When our walking toy lies on its back or falls off a table, something must keep its works in place. Millimetres from the crown gear's axis and the floor, x forward, y left.

- Fixing posts: (5.4, ±4.1), tops z 20.8, 1.05 pilots.
- 1.0 axles at (0, 0) and (-5.55, 1.55) end at z 21.4 and need steadying. Crown hub top: 20.7.
- Hub tops at z 16.8: (-5.9, ±7.2), (9, ±9.1), (-8.25, -1.6). Wheel on the second axle: top 18.0, free to touch 3 from its axis.
- Leg pins, heads 3.3 wide, tops z 20.0, circle at radius 2.5 about (-13.9, ±7.2), (1.5, ±10.3), (16.6, ±9.1).
- Motor 6 × 14 along x from 6.7, axis z 17.4; stall twist 0.4 mN m.
- Switch top: z 17.7, behind x -19.7.
- Circuit board on edge, soldered to the switch and held by it: x -19.6 to -11.6, y -2.05 to -0.45, top z 20.2.

The dome leaves room to z 26 over the axles. A peg hangs from it at (-16.5, 0) and ends at z 21.9. 300,000 a year.

One ABS moulding can hold down everything on the list, because all of it faces up. Pegs and saddles point down and draw from one side of the mould.

The plate has two levels, both 1 mm thick. Wings at z 20.2 pass 0.2 mm over the leg pins all round their circles. A raised spine at z 20.8 clears the motor and the board, and stops the crown gear after 0.1 mm of lift.

Pegs end 0.15 mm above the other hubs and the wheel, so they touch nothing until the toy is turned over. Two blind caps, bored 1.08 mm, take the last 0.6 mm of the axles.

Saddles stand 0.15 mm off the motor to catch it in a fall. A shallow recess holds a 1 mm foam pad, squeezed by 0.35 mm, to keep the can from turning: 0.4 mN m at 3 mm radius is only 0.13 N. A bar keeps the switch down. Two screws fix the cover to the posts. Its tail reaches 26.6 mm behind them and would bend up under a push on the switch, so the dome's peg stops it after 0.1 mm.

The part in build123d (millimetres):

```python
"""Gear cover."""

import math
from build123d import *

WALL, PLATE = 0.9, 1.0  # of frame and belly; of door, deck and gear cover
DRAFT = 1
PLAY = 0.15  # between moulded pieces, which hold 0.1
DECK_Z = 13.0  # belly against deck
FLOOR_Z = DECK_Z + PLATE
WING_Z = 20.2  # the gear cover's wings, 0.2 over the leg pins all round their orbits
COVER_Z = 20.8  # its spine, over motor, crown and board
COVER_TOP = COVER_Z + PLATE
IDLER_TOP = 16.8
WHEEL_Z = IDLER_TOP + 0.3
WHEEL_TOP = WHEEL_Z + 0.9  # of the transfer wheel, 0.55 under the crown's teeth
PINION_Z = 14.8  # the transfer gear stands on a pedestal
RUNNING = 0.08  # every gear's bore over its post or axle
AXLE_D = 1.0
IDLER_AT = {"rear": (-5.9, 7.2), "front": (9.0, 9.1)}
TRANSFER_AT = (-5.55, 1.55)
REVERSER_AT = (-8.25, -1.6)  # on the right side only
AXLES = {"Crown axle": ((0, 0), 15.4, 6, IDLER_TOP),  # place, foot, length, top of its pedestal
         "Transfer axle": (TRANSFER_AT, 13.4, 8, PINION_Z)}
CAP_D = 3.0  # on the gear cover, over the two axles
CLEAR_HOLE = 1.6
MOTOR_D, MOTOR_LENGTH, MOTOR_X, MOTOR_Z = 6, 14, 6.7, 17.4
SADDLES_X, SADDLE_HALF = (8.4, 19.0), 4.0
MOTOR_PAD, MOTOR_PAD_X, PAD_RECESS = (6, 4, 1), 12.6, 0.25  # foam, squeezed by 35 %, keeps the can seated and from turning
COVER_SCREWS_AT = [(5.4, 4.1), (5.4, -4.1)]
COVER = [(21.9, 3.0), (21.0, 5.0), (21.0, 11.6), (19.0, 13.6), (14.0, 13.8), (10.6, 12.5), (7.0, 12.6), (5.0, 15.0), (-1.8, 15.0),
         (-3.0, 12.2), (-7.6, 11.6), (-13.4, 11.9), (-18.4, 9.8), (-18.2, 3.8), (-21.2, 3.5)]
SPINE = [(23.0, 2.0), (9.2, 2.8), (6.6, 5.8), (-2.0, 5.4), (-5.2, 2.8), (-23.0, 2.2)]  # the room under it
KEEPER_D, KEEPER_OUT = 1.8, 1.1  # pegs that keep the idlers down
SMALL_KEEPER_D, TRANSFER_KEEPER, REVERSER_KEEPER = 1.4, (-3.0, 0), (-0.9, -1.0)  # from their gears' axes; the transfer wheel's bears between its dimple and its teeth
SLIDE_SWITCH_W = 3.7  # body width
SWITCH_X = -19.7
UP = (Align.CENTER, Align.CENTER, Align.MIN)


def whole(half):
    """A left half from nose to tail and its mirror image, counter-clockwise."""
    return [*half, *[(x, -y) for x, y in reversed(half) if y]]


def both(x, y):
    return [(x, -y), (x, y)]


def plate(x, y, length, width):
    """The corners of a rectangle about x, y."""
    return [(x + i * length / 2, y + j * width / 2) for i, j in ((1, -1), (1, 1), (-1, 1), (-1, -1))]


def inset(points, by):
    """A counter-clockwise polygon with each side moved inward."""
    moved = []
    for a, b, c in zip(points[-1:] + points[:-1], points, points[1:] + points[:1]):
        first, second = (Vector(p[1] - q[1], q[0] - p[0]).normalized() for p, q in ((a, b), (b, c)))
        corner = Vector(b) + (first + second) * (by / (1 + first.dot(second)))
        moved.append((corner.X, corner.Y))
    return moved


def section(points, z=None):
    return Face(Wire.make_polygon([p if z is None else (*p, z) for p in points]))


def drafted(points, start, end):
    """A prism that narrows from start to end."""
    narrow = inset(points, abs(end - start) * math.tan(math.radians(DRAFT)))
    return Solid.make_loft([section(points, start).wire(), section(narrow, end).wire()], ruled=True)


def post(d, start, end):
    """A round post that is d across at its end and widens toward its start."""
    height = abs(end - start)
    plane = Plane((0, 0, start), z_dir=(0, 0, end - start))
    return Solid.make_cone(d / 2 + height * math.tan(math.radians(0.6)), d / 2, height, plane)


def motor_room(play, rise=0.0):
    return Solid.make_cylinder(MOTOR_D / 2 + play, MOTOR_LENGTH, Plane((MOTOR_X, 0, MOTOR_Z + rise), z_dir=(1, 0, 0)))


length, width, _ = MOTOR_PAD
with BuildPart() as cover:
    extrude(section(inset(whole(SPINE), -WALL), WING_Z), amount=COVER_TOP - WING_Z, dir=(0, 0, 1))
    extrude(section(whole(COVER), WING_Z), amount=COVER_TOP - WING_Z, dir=(0, 0, 1), mode=Mode.INTERSECT)
    extrude(section(whole(COVER), WING_Z), amount=PLATE, dir=(0, 0, 1))
    extrude(section(whole(SPINE), WING_Z), amount=COVER_Z - WING_Z, dir=(0, 0, 1), mode=Mode.SUBTRACT)
    with Locations((MOTOR_PAD_X, 0, COVER_Z)):
        Box(length + 2 * PLATE, width + 2 * PLATE, PLATE + PAD_RECESS, align=UP)
        Box(length + 0.4, width + 0.4, PAD_RECESS, align=UP, mode=Mode.SUBTRACT)
    with BuildPart(mode=Mode.PRIVATE) as saddles:  # they catch the motor in a fall
        for x in SADDLES_X:
            add(drafted(plate(x, 0, PLATE, 2 * SADDLE_HALF), COVER_Z, MOTOR_Z + 0.6))
        add(motor_room(PLAY), mode=Mode.SUBTRACT)
    add(saddles.part)
    with Locations(*[at for x, y in IDLER_AT.values() for at in both(x, y + KEEPER_OUT)]):
        add(post(KEEPER_D, WING_Z, IDLER_TOP + PLAY))
    for at, aside, top in ((TRANSFER_AT, TRANSFER_KEEPER, WHEEL_TOP), (REVERSER_AT, REVERSER_KEEPER, IDLER_TOP)):
        add(Pos(at) * Pos(aside) * post(SMALL_KEEPER_D, COVER_Z, top + PLAY))
    add(drafted(plate(SWITCH_X - 0.8, 0, 1.2, 6), COVER_Z, FLOOR_Z + SLIDE_SWITCH_W + PLAY))  # keeps the switch down
    with Locations(*[(*at, COVER_Z) for at, _, _, _ in AXLES.values()]):
        add(post(CAP_D, 0, 2 * PLATE))
        Cylinder((AXLE_D + RUNNING) / 2, PLATE, align=UP, mode=Mode.SUBTRACT)
        Cone((AXLE_D + RUNNING) / 2 + PLAY, (AXLE_D + RUNNING) / 2, PLAY, align=UP, mode=Mode.SUBTRACT)
    with Locations(*[(*at, COVER_Z) for at in COVER_SCREWS_AT]):
        Cylinder(CLEAR_HOLE / 2, PLATE, align=UP, mode=Mode.SUBTRACT)

result = cover.part
```
